Rain, pesticide and a daily hosing must stay out of the rear electronics housing of a spraying drone, and this part seals the joint between its flat tray and its cover. The cover's wall is 2.4 mm thick and stops 1.85 mm above the tray. Its outside follows these corners, in mm from the aircraft's middle, and their mirror image: (130, 282), (152, 262), (152, 183), (212, 183), (212, 394), (175, 422), (121, 422), (74, 448), rounded at about 7 mm, except that the cover's two corners at (±152, 183) are sharp. The tray has the same outline, with those two rounded at 7 mm as well. Screw pads 8.2 mm across stand inside it at (±162.5, 206). Small tapping screws close the cover, which is opened for service. 1,000 a year.

Small screws and a thin plastic rim can't press hard, so the seal must be soft. I use closed-cell foam, which gives easily and doesn't soak up water.

It is 3 mm thick, and the 1.85 mm gap squeezes it by 1.15 mm, a little over a third. That leaves it room to follow a rim that isn't quite flat.

The band is 5 mm wide. The cover's wall covers 2.4 mm of that, and the rest allows for a cover that sits a little off. At (±152, 183) the cover's corner is sharp and the band's is round, so the wall covers only 0.5 mm of foam, and a cover that sits half a millimetre off toward that corner lets water in. More foam wouldn't help, because the tray under it ends at the same round corner. So I've asked the cover's designer to round those two corners like the tray's, at 7 mm outside and 4.6 mm inside, which brings the cover back to 2.4 mm of foam. The gasket is drawn for that rounded cover, and doesn't seal reliably under the sharp one. The band's inner edge passes the screw pads with about 1.4 mm to spare, so it can't ride up on them.

It is one closed loop, because a butt joint would be the first place to leak. A steel-rule die cuts it from sheet in one stroke. The die is cheap, and a depot can keep spares flat.

The model, in OpenSCAD:

```openscad
// Rear gasket.

$fn = 96;

SHELL_RADIUS = 8;
GASKET_T = 3;
GASKET_W = 5;
PLAN = [[130, 282], [152, 262], [152, 183], [212, 183], [212, 394], [175, 422], [121, 422], [74, 448]];

// A plan that is symmetric about x = 0, anticlockwise, from its right half.
function whole(half) =
    concat(half, [for (i = [len(half) - 1 : -1 : 0]) [-half[i][0], half[i][1]]]);

module deck_outline() {
    r = SHELL_RADIUS - 1;
    // inner corners, then outer corners
    offset(r = -r) offset(delta = r)
        offset(r = r) offset(delta = -r)
            polygon(whole(PLAN));
}

module gasket_outline() {
    difference() {
        deck_outline();
        offset(delta = -GASKET_W) deck_outline();
    }
}

// Closed-cell foam under the cover's rim.
module gasket() {
    linear_extrude(height = GASKET_T) gasket_outline();
}

gasket();
```
